Design the piece that ties a height-adjustable tool shaft to four hanging rods, so that shaft and rods rise and fall together in a laboratory robot.

From the shaft's axis and lower end:
- Shaft: 29.96 mm round, upright. An M5 thread, 12 mm deep, enters its rear side 62 mm above the lower end.
- Rods: four M12 threaded rods at the corners of a 100 mm square round the shaft, rising from this piece. Each has a locknut on top of it.
- While the shaft's clamp is slack, the rods carry shaft and tool, under 2 kg, through this piece. In a test the clamp takes the working force.
- Travel is 48 mm, up to a fixed plate. At the lowest setting its underside is 116 mm above the shaft's lower end. It has a 24 mm hole over each rod's locknut, which the nut enters.
- A moving cup comes within 37 mm of a level 56 mm above the shaft's lower end; keep 30 mm below that level free.

Dry indoor air. Five a year.

A flat plate does all of this: 130 mm square, 12 mm thick, milled from 6061-T6. The thickness gives each M12 rod one diameter of thread, and the locknut on top takes out the play. Nothing hangs below the plate, so the cup keeps its room.

The shaft passes a 30 mm bore, finished with a boring head for a slip fit. It is held by one M5 screw from the rear edge, through a 5.5 mm hole at mid-thickness that runs 65 mm in to the axis. That leaves 3.25 mm of metal above and below the hole. The hole lies midway between the two rear rods and clears both. A 60 mm screw reaches 10 mm into the shaft, ample for less than 20 N.

Corners are chamfered 3 mm.

CAD program (CadQuery, mm):

```python
"""Guide plate. Its underside is z = 0, 56 mm above the shaft's lower end; the shaft's axis is z, and the rear is +y.

It is screwed to the tool shaft and rises with it: at every setting the cup stays 37 mm clear of the plate.
"""

import cadquery as cq

CLEAR = {3: 3.4, 4: 4.5, 5: 5.5, 6: 6.6, 8: 9, 10: 11, 12: 13.5}
LEAD_IN = 0.5  # chamfer at the upper mouth of the shaft's bore
PAD_CORNER = 3
PLATE = 130
PLATE_T = 12
ROD_PITCH = 100
SHAFT_D = 30

GUIDE_SCREW = cq.Plane(origin=(0, PLATE / 2, PLATE_T / 2), xDir=(1, 0, 0), normal=(0, 1, 0))  # on the guide plate's rear edge

plate = (
    cq.Workplane("XY")
    .rect(PLATE, PLATE)
    .extrude(PLATE_T)
    .edges("|Z")
    .chamfer(PAD_CORNER)
    .faces(">Z")
    .workplane(origin=(0, 0, PLATE_T))
    .hole(SHAFT_D)
    .faces(">Z")
    .edges("%CIRCLE")
    .chamfer(LEAD_IN)
    .faces(">Z")
    .workplane(origin=(0, 0, PLATE_T))
    .rarray(ROD_PITCH, ROD_PITCH, 2, 2)
    .hole(12)  # M12
)
plate = plate.cut(cq.Workplane(GUIDE_SCREW).circle(CLEAR[5] / 2).extrude(-PLATE / 2))

result = plate
```
